- Closes the rear of a servo motor over its encoder, and carries the signal socket. Dust and splash (IP54), parcel knocks.
- Datum: the face on the motor's 60 mm square rear shield; z points away from the motor, y up.
- The shield has a spigot 49.96 across and 3.5 long with an O-ring, a 2 mm dowel at (-12.5, 27.5) standing 3 mm proud, and M3 threads at radius 31.5, at 31.5° and each quarter turn on. Screws are M3 x 12 with 1 mm spring washers.
- Inside: a board 41 across up to z = 12.1, with wires above it up to z = 18.4.
- Socket: M12 x 1 fixing thread 5 mm long, hexagon 15 across flats, pointing straight down on z = 12.5. Its seat is 29 mm below the axis.
- Stay within the 60 mm square and z = 25. Keep its corners open, 5 mm round the axes of the motor's four M5 mounting screws: they lie on the diagonals, on a 70 mm circle, and are reached from behind, past the cap.
- 12,000 a year.

This is a thin closed shell with a square foot and a local thick spot, needed 12,000 times a year, so I die-cast it in A380 and machine only the seats and holes. The walls are 2 mm nominal with 1.5° of draft. The inside is 19 mm deep, which clears the wires by 0.6 mm, and the whole cap is 21 mm long.

The foot is a 5.5 mm plate. With the washer it leaves 5.5 mm of each M3 x 12 screw for the shield's thread. Above it the shell is round, 48 mm across, which keeps the screw heads accessible.

Below, a lobe 19 mm wide carries the socket. Its wall is about 5.8 mm thick there, enough for the 5 mm thread, and an 18 mm spot face gives the hexagon a flat seat. The 50 mm register is bored 3.7 mm deep and does the centring; the dowel's hole is 2.2 mm, so it only clocks the cap. Powder coat covers the outside, with the seats masked.

The part in CadQuery (millimetres):

```python
"""Encoder cap."""

import math
import cadquery as cq

FRAME = 60
MOUNT_CIRCLE = 70
CHANNEL_R, CHANNEL_EDGE_R = 5, 2  # the channels clear the mounting screws
TIE_CIRCLE, TIE_ANGLE = 63, 13.5  # tie screws on one side of each diagonal, cap screws on the other
LEAD_IN = 0.5
CLEARANCE = {2: 2.4, 2.5: 2.9, 3: 3.4}
CAP_REGISTER = 50
REGISTER_DEPTH = 3.7
DOWEL_XY = (-12.5, 27.5)
DOWEL_HOLE_DEPTH = 4
DOWEL_SLIP = 2.2  # in housing and cap, so that the spigots alone centre
CAST_R = 1
CAP_L, CAP_PLATE_T, CAP_D, CAP_EDGE_R = 21, 5.5, 48, 1
CAP_DRAFT, PLATE_DRAFT, ROOT_R = 1.5, 1, 0.6
CAP_WALL = 2
LOBE_W, LOBE_OUT, LOBE_IN, LOBE_R = 19, 29.7, 23.5, 2  # carries the signal socket
SIGNAL_SOCKET_Z, SPOT_FACE_D, SPOT_FACE_OUT = 12.5, 18, 29
SOCKET_THREAD = 12


def polar(radius, angle):
    return radius * math.cos(math.radians(angle)), radius * math.sin(math.radians(angle))


def slope(angle):
    return math.tan(math.radians(angle))


DIAGONALS = (45, 135, 225, 315)
MOUNT_XY = [polar(MOUNT_CIRCLE / 2, a) for a in DIAGONALS]
CAP_SCREW_XY = [polar(TIE_CIRCLE / 2, a - TIE_ANGLE) for a in DIAGONALS]
CHANNEL = MOUNT_XY[0][0] - CHANNEL_R  # from the middle to a channel's wall


def frame_outline():
    """The frame's square with a rounded channel at each corner."""
    inner = cq.selectors.BoxSelector((-CHANNEL - 0.1, -CHANNEL - 0.1, -1), (CHANNEL + 0.1, CHANNEL + 0.1, 1))
    return (
        cq.Sketch()
        .rect(FRAME, 2 * CHANNEL)
        .rect(2 * CHANNEL, FRAME)
        .clean()
        .vertices(">X or <X or >Y or <Y")
        .fillet(CHANNEL_EDGE_R)
        .reset()
        .vertices(inner)
        .fillet(CHANNEL_R)
        .reset()
    )


def round_feature(corners):
    """A round feature, from the (radius, z) corners of its half section."""
    return cq.Workplane("XZ").polyline(corners).close().revolve(360, (0, 0, 0), (0, 1, 0))


def lobe(width, out, z, height):
    """A drafted block from the middle out to the signal socket."""
    profile = cq.Sketch().rect(width, out).vertices().fillet(LOBE_R).reset()
    return cq.Workplane("XY", origin=(0, -out / 2, z)).placeSketch(profile).extrude(height, taper=CAP_DRAFT)


def register(d, face, way):
    """The inside of the bore that takes a spigot, from the mouth to the floor."""
    return [(d / 2 + LEAD_IN, face), (d / 2, face + way * LEAD_IN), (d / 2, face + way * REGISTER_DEPTH)]


def cap_casting():
    """The cap's shell before it is bored and drilled."""
    lean, rise, depth = slope(CAP_DRAFT), CAP_L - CAP_PLATE_T, CAP_L - CAP_WALL
    mouth = CAP_D / 2 - CAP_WALL + CAP_PLATE_T * lean
    shell = (
        cq.Workplane("XY")
        .placeSketch(frame_outline())
        .extrude(CAP_PLATE_T, taper=PLATE_DRAFT)
        .union(round_feature([(0, CAP_PLATE_T), (CAP_D / 2, CAP_PLATE_T), (CAP_D / 2 - rise * lean, CAP_L), (0, CAP_L)]))
        .union(lobe(LOBE_W, LOBE_OUT, CAP_PLATE_T, rise))
    )

    # The root on the plate, and the two corners between the lobe and the round body
    plate_top = shell.faces("+Z").faces("<Z").val()
    root = plate_top.innerWires()[0].Edges()
    corners = shell.edges(
        cq.selectors.BoxSelector((-LOBE_W / 2 - 0.5, -23, CAP_PLATE_T + 1), (LOBE_W / 2 + 0.5, -21, CAP_L - 1))
    ).vals()
    shell = shell.newObject(root + corners).fillet(ROOT_R)
    shell = shell.faces(">Z").edges().fillet(CAP_EDGE_R)

    cavity = (
        round_feature([(0, 0), (mouth, 0), (mouth - depth * lean, depth), (0, depth)])
        .faces(">Z")
        .edges()
        .fillet(CAST_R)
    )
    return shell.cut(cavity).cut(lobe(LOBE_W - 2 * CAP_WALL, LOBE_IN, 0, depth))


cap = (
    cap_casting()
    .cut(round_feature([(0, 0), *register(CAP_REGISTER, 0, 1), (0, REGISTER_DEPTH)]))
    .cut(cq.Workplane("XY").pushPoints(CAP_SCREW_XY).circle(CLEARANCE[3] / 2).extrude(CAP_L))
    .cut(cq.Workplane("XY").pushPoints([DOWEL_XY]).circle(DOWEL_SLIP / 2).extrude(DOWEL_HOLE_DEPTH))
)
# Spot face and M12 x 1 for the signal socket
cap = (
    cap.copyWorkplane(cq.Workplane("XZ", origin=(0, -FRAME / 2, SIGNAL_SOCKET_Z)))
    .pushPoints([(0, 0)])
    .cboreHole(SOCKET_THREAD, SPOT_FACE_D, FRAME / 2 - SPOT_FACE_OUT, FRAME / 6)
)

result = cap
```
